A mast stands beside a motor on a moving carriage, held at its foot by one screw. This part ties it to the motor's top face, so that it can't lean. The datum is the motor's shaft axis at that face.

- Motor: 57 mm square, pilot 38.1 mm across and 1.6 mm high, four 5 mm holes on a 47.14 mm square. Long M4 screws clamp it down through these holes.
- Mast: 20 × 20 mm slotted profile, parallel to the shaft, centred 40 mm from the axis and square with the motor. Its corners have 1.5 mm radii. Its slots, 9.4 mm wide at the mouth, take M5 nuts.
- Load: a wire pulls the mast toward the motor, with about 250 N at this height.
- A coupling, which sweeps 26.1 mm across, turns on the shaft from 6 mm above the face.
- Wheels run down the mast's two flanks to 36 mm above the face.
- 50 a year.

The push runs in the plane of the motor's face, so a thin sheet lying on that face carries it well. I use 1.5 mm stainless 304, laser-cut, which lies 4.5 mm under the coupling.

The sheet follows the motor's outline, but its edge on the mast's side runs on to 30 mm from the axis, where it butts against the mast. The mast's slot and rounded corners leave 7.6 mm of contact, so the bearing stress is 250 / (7.6 × 1.5) = 22 MPa. A 38.3 mm hole round the pilot locates the plate, and the four motor screws clamp it.

Butting only stops the mast leaning one way. An ear therefore reaches round to the mast's flank and turns up into a lug 13 mm wide and 17 mm high. A 5.5 mm hole, 9 mm above the motor's face, takes an M5 screw into the slot. The lug ends well below the wheels. Its one bend has an inside radius equal to the sheet's thickness.

CAD program (build123d, mm):

```python
"""Z motor plate."""

from build123d import *

PROFILE = 20
MAST_TO_SCREW = 40
CORNER_R = 3
CLEAR = {2: 2.4, 3: 3.2, 4: 4.5, 5: 5.5}  # clearance holes
STAY_SHEET = 1.5  # also the radius of its bend
STAY_LUG = (13, 17)  # width, height
STAY_SCREW_Z = 9
MOTOR = 57
MOTOR_R = 4
MOTOR_HOLES = 47.14
MOTOR_HOLE = 5
PILOT_HOLE = {"acrylic": 38.5, "steel": 38.3}
HALF = PROFILE / 2
STAY_BEND_X = HALF + 2 * STAY_SHEET  # where the flat of the stay ends
MOTOR_SQUARE = [(i * MOTOR_HOLES / 2, j * MOTOR_HOLES / 2) for i in (-1, 1) for j in (-1, 1)]
CUT = Mode.SUBTRACT


def stay_outline():
    """It sits round the motor's pilot, butts on the mast, and reaches round it with an ear."""
    heel, tip = HALF - MAST_TO_SCREW, -MAST_TO_SCREW - STAY_LUG[0] / 2
    with BuildSketch() as outline:
        with Locations((0, heel)):
            RectangleRounded(MOTOR, MOTOR / 2 - heel, MOTOR_R, align=(Align.CENTER, Align.MIN))
        Polygon((STAY_BEND_X, heel), (STAY_BEND_X, tip), (STAY_BEND_X + STAY_SHEET, tip), (MOTOR / 2 - MOTOR_R - 1, heel), align=None)
        Circle(PILOT_HOLE["steel"] / 2, mode=CUT)  # NEMA 23 pilot and holes
        with Locations(*MOTOR_SQUARE):
            Circle(MOTOR_HOLE / 2, mode=CUT)
    return outline.sketch


def radial(z, angle, radius):
    """A place on a shaft with its z pointing outward."""
    return Rot(0, 0, angle) * Pos(radius, 0, z) * Rot(0, 90, 0)


width, height = STAY_LUG
outside = 2 * STAY_SHEET
with BuildPart() as plate:
    extrude(stay_outline(), STAY_SHEET)
    with BuildSketch(Plane.XZ.offset(MAST_TO_SCREW)):
        with Locations((STAY_BEND_X, outside)):
            Circle(outside)
            Circle(STAY_SHEET, mode=CUT)
            Rectangle(outside, outside, align=Align.MAX, mode=Mode.INTERSECT)
        with Locations((HALF, outside)):
            Rectangle(STAY_SHEET, height - outside, align=Align.MIN)
    extrude(amount=width / 2, both=True)
    fillet(plate.edges().filter_by(Axis.X).group_by(Axis.Z)[-1], CORNER_R)
    with Locations(Pos(0, -MAST_TO_SCREW) * radial(STAY_SCREW_Z, 0, HALF)):
        Hole(CLEAR[5] / 2)

result = plate.part
```
